Each finger of a robot's gripper is kept parallel by two small links, one above and one below, which makes four a gripper and 6,000 a year. Taking the fixed pivot as datum, the finger's pivot is 30 mm away, both on M3 screws, with a 6 mm spacer beside the link at the first and a 7 mm washer at the second; the opposite finger's link turns in the same plane on a pivot 10 mm to the side. The link swings through about 60° and carries some 12 N along its length when gripping. Play in these pivots grows about fivefold at the jaw, so it has to be as small as a free-turning M3 screw allows.

Strength hardly matters: 12 N over the 5 × 2 mm middle is 1.2 MPa. What counts is the fit of the holes. A laser-cut hole is not true enough, so the link is cut from 2 mm 6061-T6 and both pivots are then drilled and reamed to 3.03 mm in one jig, which also fixes the 30 mm between them. The hard temper resists wear from the screws' threads better than soft sheet would.

The ends are 7.4 mm across. That covers spacer and washer fully and still leaves 2.6 mm to the opposite link's end. Between them the link narrows to 5 mm. It is the same from either face and either end, so it can't be fitted wrongly.

The model, in OpenSCAD:

```openscad
// Guide link.

$fn = 96;

SHEET = 2;
CRANK_L = 30;
PIVOT_HOLE = 3.03;

// Like holes.
module holes(points, d) {
    for (p = points)
        translate(p) circle(d = d);
}

// Two round ends and the straight flanks between them.
module bar(a, ra, b, rb) {
    hull() {
        translate(a) circle(r = ra);
        translate(b) circle(r = rb);
    }
}

ends = [[0, 0], [0, CRANK_L]];

linear_extrude(height = SHEET)
    difference() {
        union() {
            bar(ends[0], 2.5, ends[1], 2.5);
            holes(ends, 7.4);
        }
        holes(ends, PIVOT_HOLE);
    }
```
